- Job: clamp the top of a 2 mm rubber dust flap evenly against the rear face of a grinder's saddle.
- Datum: the left-hand end of that face, seen from behind the grinder, and its row of M4 threads. The threads are at 15.5, 80.5 and 145.5 mm.
- The face is 160.5 mm wide and rises 9 mm above the row. Over nearly all its width it stops 4 mm below the row, at a recess 8 mm deep. The flap is as wide as the face and rises 7 mm above the row.
- The flap folds up through nearly 90 degrees on each long stroke and pulls at its clamped edge.
- The screws have heads 8 mm across and 3.1 mm high.
- A tool tray's rim comes within 8 mm of the saddle's face when the saddle is fully back. Flap, keeper and heads must fit in that.
- Dust, oil and wiping hands.
- 300 a year.

The screws are 65 mm apart, and 8 mm heads alone would pinch soft rubber at three points and let it gape between them. A steel strip spreads their grip over the flap's whole 160.5 mm.

It is 14 mm high, centred on the screws. That leaves 3 mm beyond each head, covers the flap to its top edge, and gives it one straight line to fold about, 7 mm below the row. The saddle's face backs only the first 4 mm of those 7, so the last 3 mm guide the fold but don't clamp.

The tray sets the thickness: 2 of rubber, 1.9 of steel and 3.1 of screw head make 7 mm, with 1 mm left.

A flat strip with three 4.5 mm holes needs no tooling, so it is laser-cut from DC01 sheet. Paint keeps the plain steel from rusting.

Left as the laser cuts them, square edges and sharp corners would be a fault. The flap folds round the lower edge and would be cut there, and the rest could cut a wiping hand. So the strip's outer edges have a 0.5 mm round, made ahead of the paint, and its four corners a 2 mm radius. The corners leave 156.5 mm of the fold line straight.

CAD program (CadQuery, mm):

```python
"""Apron keeper. x = 0 lies on the flap, z = 0 is the row of screws, and the datum end is at y = -101.5."""

import cadquery as cq

CLEARANCE = {2.5: 2.9, 3: 3.4, 4: 4.5, 5: 5.5, 6: 6.6, 8: 9, 10: 11, 12: 13}
SHEET = 1.9
SADDLE_Y = (-101.5, 101.5)
SADDLE_STEP = (27, 59)  # x and y of a corner cut out of the saddle; the rear face ends at this y
APRON_SCREW_Y = (-86, -21, 44)
KEEPER_H = 14
EDGE_ROUND, CORNER_R = 0.5, 2  # the flap folds round the lower edge, and hands wipe over the rest


def mid(span):
    return (span[0] + span[1]) / 2


def length(span):
    return span[1] - span[0]


KEEPER_Y = (SADDLE_Y[0], SADDLE_STEP[1])

keeper = (
    cq.Workplane("YZ")
    .center(mid(KEEPER_Y), 0)
    .rect(length(KEEPER_Y), KEEPER_H)
    .extrude(SHEET)
    .edges("|X")
    .fillet(CORNER_R)
    .faces("|X")
    .edges()
    .fillet(EDGE_ROUND)
    .cut(
        cq.Workplane("YZ")
        .pushPoints([(y, 0) for y in APRON_SCREW_Y])
        .circle(CLEARANCE[4] / 2)
        .extrude(SHEET)
    )
)

result = keeper
```
